Pressing this button restarts a server, so it must answer a deliberate push with a pen tip and ignore a finger that brushes the panel. Depths are measured from the panel's front face. The panel is 2 mm thick there and has a 4.8 mm hole. Behind it, on the same axis, stands a tact switch: its round knob is 3.5 mm across with its tip 6.4 mm deep, its body begins at 7.9 mm, and it closes after 0.25 mm at 3.5 N and springs back. The distance between panel and switch scatters by a few tenths, and the button must never hold the switch closed. It may not fall out forward. A larger button with an 8 mm rim sits 9.2 mm to one side. Each server has one, which makes 20,000 a year.

The switch already has a return spring, so the button only has to pass on the push. I mould it in PC-ABS as one turned shape, parted at its rim, with no side cores.

The front is 4.4 mm across, 0.2 mm clear all round in its hole, and its tip rests 0.7 mm below the face. A 5.8 mm rim behind the panel keeps it in. That rim sits 0.5 mm behind the panel when the button touches the knob, and this play absorbs the scatter, so the switch is never held down. Even pushed fully forward, the tip stays 0.2 mm under the face.

At the back, a 4 mm pocket fits over the knob and centres the button on it. Its skirt ends 0.7 mm short of the switch body, more than the 0.25 mm stroke. A tapered hole up the stem keeps the wall near 1.6 mm, so the part does not sink as it cools.

The model, in FreeCAD:

```python
"""Reset button. The panel's front face is at y = -6, and y runs back into the server."""

import FreeCAD as App
import Part
from FreeCAD import Vector

SLIM_DEPTH = 6
PANEL_BOARD_Y = 5.4
KEYS = {"Reset": (193.5, 4.4), "Power": (202.7, 6.6)}  # place, diameter
SWITCH_H = 5
SWITCH_KNOB = 3.5
KEY_PLAY = 0.5
KEY_RIM_Y = 2 + KEY_PLAY - SLIM_DEPTH

d = KEYS["Reset"][1]
proud = -0.7

top = PANEL_BOARD_Y - SWITCH_H
front = KEY_RIM_Y - (2 + KEY_PLAY + proud)
stem_end = KEY_RIM_Y + 1 + top - KEY_RIM_Y - 0.2

# half section: radius along x, revolved about the y axis
points = [
    (0, front),
    (d / 2 - 0.4, front),
    (d / 2, front + 0.4),
    (d / 2, KEY_RIM_Y),
    (d / 2 + 0.7, KEY_RIM_Y),
    (d / 2 + 0.7, KEY_RIM_Y + 1),
    (2.8, KEY_RIM_Y + 1),  # stem
    (2.72, stem_end),
    (SWITCH_KNOB / 2 + 0.25, stem_end),
    (SWITCH_KNOB / 2 + 0.25, top),
    (1.2, top),
    (1.1, top - 3.6),
    (0, top - 3.6),
]
section = Part.Face(Part.makePolygon([Vector(x, y, 0) for x, y in points + points[:1]]))
cap = section.revolve(Vector(0, 0, 0), Vector(0, 1, 0), 360)

result = cap
Part.show(result)
```
